Background: the main bearing housing of a lifting arm ends inside the top of its column, and this part closes it from below. It also holds a fixed tube that rises through the turning spindle and keeps half of a slip ring from rotating.

Requirements, 40 a year:
- It fits against the housing's lower face, which has four M5 threads on a 145 mm circle and a 130 mm bore.
- It lies in the column's 160 mm bore.
- The turning spindle ends 2 mm above that face.
- The fixed tube is 25 mm square, 2 mm thick, and stands on the middle of the part.
- A 16 mm mains lead passes up the tube through a push-in grommet for a 21 mm hole.
- Load: the tube's weight and the slip ring's slight drag.

With so little load and only 2 mm free above it, the part should be flat. It is a disc laser-cut from 5 mm S355, with the square tube welded to it.

The diameter is 158 mm, so it enters the column's bore with 1 mm all round. It covers the housing's 130 mm opening and reaches past the screw circle. Four 5.5 mm holes take M5 screws from below, so the cover and its tube come out together.

The 21 mm centre hole takes the grommet and also matches the inside width of the square tube. The lead therefore enters without crossing a steel edge. At 5 mm the plate gives the grommet its seat and the tube a stiff foot.

CAD program (build123d, mm):

```python
"""Slew cover."""

from math import cos, radians, sin
from build123d import *

CLEAR = {4: 4.5, 5: 5.5, 6: 6.6, 8: 9, 10: 11, 12: 13.5, 16: 17.5, 20: 22}
SLEW_SPIGOT = 160
SLEW_COVER_PCD = 145
SLEW_COVER_T = 5
MAINS_D = 16
UP = (0, 0, 1)
RIGHT = (1, 0, 0)
FAR = (0, 1, 0)
UNDER_Z = (Align.CENTER, Align.CENTER, Align.MAX)


def at(x, y, z, way=UP, along=None):
    """A place whose z points the given way."""
    return Location(Plane((x, y, z), x_dir=along or (FAR if abs(way[0]) == 1 else RIGHT), z_dir=way))


def polar(r, angle):
    return r * cos(radians(angle)), r * sin(radians(angle))


def circle(pcd, count, z, way=UP, start=0):
    """Places on a bolt circle."""
    return [at(*polar(pcd / 2, start + 360 * k / count), z, way) for k in range(count)]


def drilled(d, depth):
    Cylinder(d / 2, depth, align=UNDER_Z, mode=Mode.SUBTRACT)


def annulus(outside, bore, plane=Plane.XY):
    with BuildSketch(plane) as sketch:
        Circle(outside / 2)
        Circle(bore / 2, mode=Mode.SUBTRACT)
    return sketch.sketch


with BuildPart() as part:
    extrude(annulus(SLEW_SPIGOT - 2, MAINS_D + 5), amount=SLEW_COVER_T)
    with Locations(circle(SLEW_COVER_PCD, 4, SLEW_COVER_T)):
        drilled(CLEAR[5], SLEW_COVER_T)

result = part.part
```
